- End cap of an ROV's electronics hull: seals it, passes its leads and holds it to a cross frame.
- Datum: the frame's front face, in which the hull tube's end also lies; depths run into the tube, mm.
- Tube: 100 outside; bore 95.2 to depth 6.6, then 94 from 8.5 on. Four countersunk M3 screws come through its wall at depth 4.5, at 45°; they also earth the tube, whose countersinks are free of anodising.
- Frame: hole 100.5; four 3.5 mm screws on radius 56, at 45°.
- Twelve fittings, M10 × 1 with 12 mm stems, bodies 16 across flats and O-rings in their faces. Ten are glands whose 12 mm nuts need an open spanner; the other two are low.
- One M3 earth screw inside.
- A foam block lies 5 ahead of the frame, but only from 46 above the tube's axis upward.
- 1.5 MPa outside, sea water.
- 60 a year.

Twelve threaded ports, an earth path and 1.5 MPa call for metal: 6061-T6, turned from a slug, drilled, tapped and anodised. The threads for the earth screw and the four lock screws are masked from the anodising, which would insulate them.

The floor is 12 mm thick, so each fitting's stem has full thread. As a plain disc it sees 1.24 × 1.5 × (47/12)² = 29 MPa. Between the ports 12.6 of every 22.6 mm remains, so about 50 MPa, well under the yield.

The ten glands stand on radius 36.5, 22.6 mm apart, which lets a spanner turn one nut past the next. The two low fittings go inside the ring, on radius 12.

Two 3 mm O-rings in 89 mm grooves are squeezed 17% in the 94 bore. The water presses the flange onto the tube's end with 10 kN, so the M3 lock screws only hold the cap at the surface and carry the earth to the tube. The flange is 122 mm across to reach the frame's screws, and 4 thick, which leaves 1 mm to the foam.

CAD program (CadQuery, mm):

```python
"""Hull front cap. z runs into the tube from the flange's wet face, 4 ahead of the brief's datum."""

import math
import cadquery as cq

SCREW_CLEAR = 3.9
PITCH = {2: 0.4, 2.5: 0.45, 3: 0.5, 4: 0.7, 5: 0.8, 6: 1}
PORT = 10
HULL_BORE = 94
HULL_FLANGE, HULL_END, HULL_CAP_L, HULL_CAP_BORE = 4, 12, 25, 84
HULL_GROOVE_D = 89
HULL_GROOVE_W = 4
HULL_GROOVES = (12.5, 18.5)
HULL_LOCK_Z, HULL_LOCKS, HULL_MOUNT_D, HULL_MOUNT_R = 8.5, 4, 122, 56
HULL_MOUTH_D, HULL_MOUTH_Z = 95.2, 10.6  # wider than the O-rings, which pass the lock screws' holes untouched
PORT_R, PORTS, INNER_PORT_R = 36.5, 10, 12  # an open spanner clears the neighbours of each gland nut; the low fittings inside the ring have none
EARTHS = [((-13, -34.5), 180), ((34.5, -13), 270), ((22, 0), 180)]


def ring(radius, count, start=0):
    return [(radius * math.cos(a), radius * math.sin(a)) for a in (math.radians(start + 360 * k / count) for k in range(count))]


def section(*corners):
    """The half section of a turned piece, from corners (diameter, z) or (diameter, z, chamfer)."""
    points = []
    spots = [cq.Vector(c[0] / 2, c[1], 0) for c in corners]
    for k, (corner, at) in enumerate(zip(corners, spots)):
        beside = (spots[k - 1], spots[(k + 1) % len(spots)])
        points += [at + (other - at).normalized() * corner[2] for other in beside] if len(corner) > 2 else [at]
    return cq.Workplane("XZ").polyline(points).close()


def drill(plane, d, depth, places=((0, 0),)):
    return cq.Workplane(plane).pushPoints(list(places)).circle(d / 2).extrude(-depth)


def tap(plane, d, depth):
    """A blind tapped hole, drilled two pitches deeper than its thread."""
    return drill(plane, d, depth).union(drill(plane, round(d - PITCH[d], 1), depth + 2 * PITCH[d]))


HULL_PORTS = dict(zip(("tilt", "sonar", "upper lamps", "camera", "compass", "gripper", "port thruster", "vertical thruster", "lateral thruster", "starboard thruster", "depth", "lower lamps"),
                      [*ring(PORT_R, PORTS), *ring(INNER_PORT_R, 2, 90)]))
HULL_MOUNTS = ring(HULL_MOUNT_R, 4, 45)


def hull_cap(flange):
    land, collar, step = HULL_BORE - 0.1, HULL_MOUTH_D - 0.2, HULL_MOUTH_Z + 0.2
    grooves = [corner for z in HULL_GROOVES for corner in ((land, z), (HULL_GROOVE_D, z), (HULL_GROOVE_D, z + HULL_GROOVE_W), (land, z + HULL_GROOVE_W))]
    cap = section(
        (0, 0), (flange, 0, 0.8), (flange, HULL_FLANGE), (collar, HULL_FLANGE), (collar, step, 0.3), (land, step), *grooves,
        (land, HULL_CAP_L, 0.8), (HULL_CAP_BORE, HULL_CAP_L, 0.5), (HULL_CAP_BORE, HULL_END), (0, HULL_END),
    ).revolve(360, (0, 0, 0), (0, 1, 0))
    for x, y in ring(collar / 2, HULL_LOCKS, 45):
        cap = cap.cut(tap(cq.Plane(origin=(x, y, HULL_LOCK_Z), xDir=(0, 0, 1), normal=(x, y, 0)), 3, 4.5))
    return cap


inner_face = cq.Plane(origin=(0, 0, HULL_END), xDir=(1, 0, 0), normal=(0, 0, 1))
flange_face = cq.Plane(origin=(0, 0, HULL_FLANGE), xDir=(1, 0, 0), normal=(0, 0, 1))
earth = cq.Plane(origin=(*EARTHS[2][0], HULL_END), xDir=(1, 0, 0), normal=(0, 0, 1))

result = (
    hull_cap(HULL_MOUNT_D)
    .cut(drill(inner_face, PORT, HULL_END, HULL_PORTS.values()))
    .cut(tap(earth, 3, 8))
    .cut(drill(flange_face, SCREW_CLEAR, HULL_FLANGE, HULL_MOUNTS))
)
```
